At the tip of a gym's cable arm, a pulley head swivels to follow the user's hand. The pulley runs between two identical side pieces; design one. There are four to a machine, 4,000 a year.

Datum: the swivel axis (x = 0), and the face of the arm's end (z = 0).
- The side pieces stand 25 mm apart, 12.5 mm each side of the axis.
- Hub: steel, 42 mm in diameter, from z = 3 to z = 65, turning above the arm's end. Its top is open, with a 33 mm bore for the cable.
- Pulley: 110 mm in diameter on an M10 bolt at x = -50, z = 135, so that the cable drops along the axis.
- A 10 mm steel rod at x = -78, z = 203 ties the two pieces together.
- The cable's 28 mm end ball can't pass between the pieces. It stops on their front edges, just below the rod, and holds the full cable pull there when only the other arm's handle is in use.
- Cable pull 500 N, leaving in any direction within the pulley's plane. That puts up to 1,000 N on the bolt.

A flat piece does everything here, so I laser cut it from 3 mm mild steel and weld it to the hub; powder coat follows.

At 12.5 mm from the axis the hub is 33.7 mm wide. The cheek is notched to suit: one edge runs down the hub's side from z = 65 to z = 10, and another lies across its top, welded to the rim on each side of the bore. Two welds at right angles hold it better than one, and the lower end stays 10 mm clear of the arm.

From there the outline sweeps forward in two arcs round the bolt hole to the rod at the tip. Just above the hub the cheek is 78 mm wide. A 500 N pull at the pulley's top, 120 mm higher, gives each cheek 30 N m, or about 10 MPa on 3,000 mm³. The end ball asks more: it touches each cheek 12.5 mm off its centre and 6.3 mm behind it, so 500 N of pull wedges each one outward with 250 x 12.5 / 6.3, about 500 N. That acts 15 mm from the rod: 7.5 N m on some 30 mm of plate (45 mm³), or about 170 MPa, against a yield of 235 MPa. The bolt hole is 11 mm; the rod's is 10.2 mm, so that the rod sets the cheeks in line for welding.

The part in CadQuery (millimetres):

```python
"""Swivel cheek, drawn flat: x is the brief's x, y is the brief's z, and the thickness runs along z."""

from math import sqrt
import cadquery as cq

M10 = 11
PULLEY = 110
CABLE = 5
FORK_IN = 25
FORK_T = 3
PITCH_R = PULLEY / 2 - CABLE  # of the cable on a pulley
SWIVEL = 42
SWIVEL_L = 62
SWIVEL_PULLEY = (-PITCH_R, 135)
GUARD = (-78, 203)
SWIVEL_LIFT = 3


edge, top = -sqrt((SWIVEL / 2) ** 2 - (FORK_IN / 2) ** 2), SWIVEL_L + SWIVEL_LIFT
piece = (
    cq.Workplane("XY")
    .moveTo(edge - 4, 10)
    .lineTo(edge, 10)
    .lineTo(edge, top)
    .lineTo(12, top)
    .threePointArc((-3, 153), (-88, 216))
    .threePointArc((-88, 120), (edge - 4, 10))
    .close()
    .extrude(FORK_T)
    .edges("|Z")
    .edges(">Y")
    .fillet(10)
)
piece = (
    piece.faces(">Z")
    .workplane(origin=(0, 0, 0))
    .pushPoints([SWIVEL_PULLEY])
    .hole(M10)
)
piece = (
    piece.faces(">Z")
    .workplane(origin=(0, 0, 0))
    .pushPoints([GUARD])
    .hole(10.2)
)

result = piece
```
